This fixed part of an outer-rotor motor carries the stator, two bearings and a sensor board, and passes 4.7 W of heat and 0.25 N m to a rear cover. Heights are from the motor's mounting face: 15 × 21 × 4 mm bearings start at 8.6 and 17, the lower under a 20.7 mm spring washer fitted 1 mm high, with 21 N sideways; the 23 mm stator bore, with a flat 11.3 from the axis, spans 10.8 to 20.6; a circuit ring, 28.7 by 37.4, lies at 8.7, its 3.4 × 5.4 socket hanging to 4.4, centred 16.9 out, above the cover's 11.5 mm notch for the motor's lead; the cover's 37.8 bore seats at 4, with four M2 screws, evenly spaced on a 33.6 circle from 45° off that socket, reaching 7; the 28.8 board, its 11 mm tongue opposite that socket, seats at 5, with three M1.6 screws on a 24.8 circle, one in line with the socket and one 105° to either side, reaching 7.2. A 40 mm rotor turns above 9.6; 5,000 yearly.

Bearings, stator and cover must share one axis, and heat must get out, so I turn the base from aluminium 6061, with both bearing seats and the stator seat in one chucking.

A tube fits between bearings and stator. It is 22.96 mm outside and 21.02 mm in the seats, which leaves a wall of 0.97 mm, and 0.71 mm at the flat that clocks the stator. Between the seats a shoulder from 13.6 to 17 mm backs the upper bearing on one side and the spring washer on the other.

The stator stands on a 24.6 mm step. Around it a well, 7.8 mm above the mounting face, takes the circuit ring, with a 3.8 × 7.4 mm opening for its socket. The outer band stops at 9.1 mm, 0.5 mm below the rotor. The M2 threads run through to the well, so the screw tips stay 0.8 mm short of it. The M1.6 holes are blind.

The part in CadQuery (millimetres):

```python
"""Base."""

import math
import cadquery as cq

DRUM_D = 40
NOTCH_W = 11.5
BAND_TOP, BAND_Z = 9.1, 6.6
LEAD_IN, EDGE = 0.3, 0.15  # chamfers of fits and of plain edges
GLUE_PLAY = 0.04  # on the diameter of bonded seats
STATOR_BORE = 23
STATOR_FLAT = 11.3
CORE_Z = 10.8
BEARING_D = 21
BEARING_W = 4
SEAT_PLAY = 0.02
SEAT_D = BEARING_D + SEAT_PLAY
UPPER_Z, LOWER_Z = 17, 8.6
UPPER_TOP, LOWER_TOP = UPPER_Z + BEARING_W, LOWER_Z + BEARING_W
WAVE_FITTED = 1
WAVE_SEAT = LOWER_TOP + WAVE_FITTED
SEAT_Z, SPIGOT_D, SPIGOT_PLAY = 4, 37.8, 0.05
TUBE_D, TUBE_FLAT, CORE_SEAT_D = STATOR_BORE - GLUE_PLAY, STATOR_FLAT - 0.08, 24.6
SHOULDER_BORE, ENTRY_BORE, ENTRY_TOP = 18.8, 21.4, 8.3
WELL_IN_D, WELL_OUT_D, WELL_Z = 28.4, 38, 7.8
NOTCH_ROOT, CORNER_R = 15, 2.1
PORT_L, PORT_W, PORT_R = 7.4, 3.8, 1.3  # the motor socket stands in this opening
COVER_PCD, COVER_SCREWS, COVER_SCREW_ANGLE = 33.6, 4, 45
COVER_THREAD = 2
BOARD_D, BOARD_PLAY, BOARD_TOP = 28.8, 0.2, 5
BOARD_PCD = 24.8
BOARD_SCREW_ANGLES = (0, 105, 255)
BOARD_THREAD = 1.6
BOARD_PITCH = 0.35
BOARD_TAP_H = 2.8
BOARD_DRILL_H = 3.4
TERMINAL_R = 17.4
HEADER_OFFSET = 0.5
PORT_X = TERMINAL_R - HEADER_OFFSET


def polar(radius, angle):
    return radius * math.cos(math.radians(angle)), radius * math.sin(math.radians(angle))


def board_screw_places():
    return [polar(BOARD_PCD / 2, angle) for angle in BOARD_SCREW_ANGLES]


def half_section(outline):
    """The sketch to revolve about z, from (diameter, z) corners."""
    return cq.Workplane("XZ").polyline([(d / 2, z) for d, z in outline]).close()


def chamfered(corners):
    """An outline of (diameter, z) from square corners; a third number breaks that corner at 45 degrees."""
    outline = []
    for k, (d, z, *size) in enumerate(corners):
        if not size:
            outline.append((d, z))
            continue
        for to_d, to_z, *_ in (corners[k - 1], corners[(k + 1) % len(corners)]):
            step = size[0] / math.hypot((to_d - d) / 2, to_z - z)
            outline.append((d + (to_d - d) * step, z + (to_z - z) * step))
    return outline


def level(z):
    """A horizontal workplane at height z."""
    return cq.Workplane("XY", origin=(0, 0, z))


spigot_d, recess_d = SPIGOT_D - SPIGOT_PLAY, BOARD_D + BOARD_PLAY
base = half_section(chamfered([
    (SEAT_D, UPPER_TOP, LEAD_IN), (TUBE_D, UPPER_TOP, LEAD_IN), (TUBE_D, CORE_Z), (CORE_SEAT_D, CORE_Z), (CORE_SEAT_D, BAND_TOP),
    (DRUM_D, BAND_TOP, EDGE), (DRUM_D, BAND_Z, EDGE), (spigot_d, BAND_Z), (spigot_d, SEAT_Z, LEAD_IN), (recess_d, SEAT_Z),
    (recess_d, BOARD_TOP), (ENTRY_BORE, BOARD_TOP, EDGE), (ENTRY_BORE, ENTRY_TOP - LEAD_IN), (SEAT_D, ENTRY_TOP),
    (SEAT_D, WAVE_SEAT), (SHOULDER_BORE, WAVE_SEAT), (SHOULDER_BORE, UPPER_Z), (SEAT_D, UPPER_Z)])
).revolve(360, (0, 0, 0), (0, 1, 0))

# well for the terminal ring
base = base.cut(level(WELL_Z).circle(WELL_OUT_D / 2).circle(WELL_IN_D / 2).extrude(BAND_TOP - WELL_Z))

# flat for the laminations
base = base.cut(
    level(CORE_Z).center(TUBE_FLAT, 0).box(1, STATOR_BORE, UPPER_TOP - CORE_Z, centered=(False, True, False))
)

# the lead's way out
base = base.cut(
    level(SEAT_Z).center(NOTCH_ROOT, 0)
    .box(DRUM_D / 2, NOTCH_W, BAND_Z - SEAT_Z, centered=(False, True, False))
    .edges("|Z").fillet(CORNER_R)
)

# opening for the motor socket
base = base.cut(
    level(BAND_Z).center(PORT_X, 0)
    .box(PORT_W, PORT_L, WELL_Z - BAND_Z, centered=(True, True, False))
    .edges("|Z").fillet(PORT_R)
)

# the board's tongue lies in this gap, which clocks it
base = base.cut(
    level(SEAT_Z).center(-DRUM_D, 0).box(DRUM_D, NOTCH_W, BOARD_TOP - SEAT_Z, centered=(False, True, False))
)

base = base.cut(
    level(SEAT_Z).polarArray(COVER_PCD / 2, COVER_SCREW_ANGLE, 360, COVER_SCREWS)
    .circle(COVER_THREAD / 2).extrude(WELL_Z - SEAT_Z)
)

core_r = (BOARD_THREAD - BOARD_PITCH) / 2
for radius, height in ((BOARD_THREAD / 2, BOARD_TAP_H), (core_r, BOARD_DRILL_H)):
    base = base.cut(level(BOARD_TOP).pushPoints(board_screw_places()).circle(radius).extrude(height))

result = base
```
